Spindle of an optical encoder, 6,000 a year. It joins the code disc to the part that drives it. Datum: front face of the front bearing, z rearward.

- Two 608 bearings, bore 8 mm, fill z 0 to 15.2. Their inner rings are about 12 mm across at the face.
- A lip 18 mm in bore surrounds the shaft from z 15.2 to 17.2.
- Code disc: glass, 39 outside, 13 bore, 1 thick, glued on with its front at z 20. Its tracks lie 17.5 mm from the axis and must stay clear.
- Turn-counting magnet: 6 across, 3 long, magnetised across its diameter, facing a sensor behind the rear end. The circuit board begins at z 23.5.
- Driver: pressed on ahead of z 0; its 5.97 mm bore is 4.9 mm deep.
- 3000 rpm, negligible torque, up to 100 °C.

Everything here is round and the fits are fine, so the spindle is turned from bar, and the journal and stub are ground. I choose 303 stainless: it machines well, doesn't rust beside the glass, and being non-magnetic it doesn't short the magnet that sits in it.

The 8 mm journal runs through both bearings and ends at an 11 mm step at z 15.2. The step bears on the inner ring only and clears the lip. Behind it a flange, 22 mm across and 2 thick, gives the disc a flat seat well inside its tracks, and a 12.94 mm pilot centres it. The magnet sits flush in a pocket in the rear end, at z 21.2, which leaves 2.3 mm to the board.

In front, a 6 mm stub, 4.5 mm long, takes the driver with 0.03 mm of interference. It is thinner than the journal, so the bearings slide over it without touching the press seat.

The part in CadQuery (millimetres):

```python
"""Encoder shaft, z rearward. The front face of the front bearing, the brief's z 0, lies at z 8 here."""

import cadquery as cq

CODER_BEARING = (8, 22, 7)  # 608
CODER_WAVE = (21.6, 17.8, 0.3, 1.2)  # between the encoder's outer rings, 2.06 high when free
CODER_BEARING_Z = 8
CODER_SPAN = CODER_BEARING[2] + CODER_WAVE[3]
CODER_BACK_Z = CODER_BEARING_Z + CODER_SPAN + CODER_BEARING[2]
CODE_DISC_BORE = 13
CODE_DISC_T = 1
CODE_DISC_Z = 28
CODER_FLANGE_D, CODER_FLANGE_T, CODER_STEP_D = 22, 2, 11
CODER_STUB_D = 6
CODER_STUB_L = 4.5
TURN_MAGNET_D, TURN_MAGNET_H = 6, 3
CODER_TIP_Z, CODER_END_Z = CODER_BEARING_Z - CODER_STUB_L, CODE_DISC_Z + CODE_DISC_T + 0.2


def coder_shaft_front():
    stub, r, step, flange, back = CODER_STUB_D / 2, CODER_BEARING[0] / 2, CODER_STEP_D / 2, CODER_FLANGE_D / 2, CODE_DISC_Z - CODER_FLANGE_T
    return [(stub - 0.3, CODER_TIP_Z), (stub, CODER_TIP_Z + 0.3), (stub, CODER_BEARING_Z), (r - 0.3, CODER_BEARING_Z), (r, CODER_BEARING_Z + 0.3), (r, CODER_BACK_Z),
            (step, CODER_BACK_Z), (step, back), (flange, back), (flange, CODE_DISC_Z)]


pilot = CODE_DISC_BORE / 2 - 0.03
shaft = (
    cq.Workplane("XZ")
    .polyline([(0, CODER_TIP_Z), *coder_shaft_front(), (pilot, CODE_DISC_Z), (pilot, CODER_END_Z - 0.3), (pilot - 0.3, CODER_END_Z), (0, CODER_END_Z)])
    .close()
    .revolve(360, (0, 0, 0), (0, 1, 0))
    .faces(">Z")
    .workplane(origin=(0, 0, CODER_END_Z))
    .hole(TURN_MAGNET_D + 0.1, TURN_MAGNET_H)
)

result = shaft
```
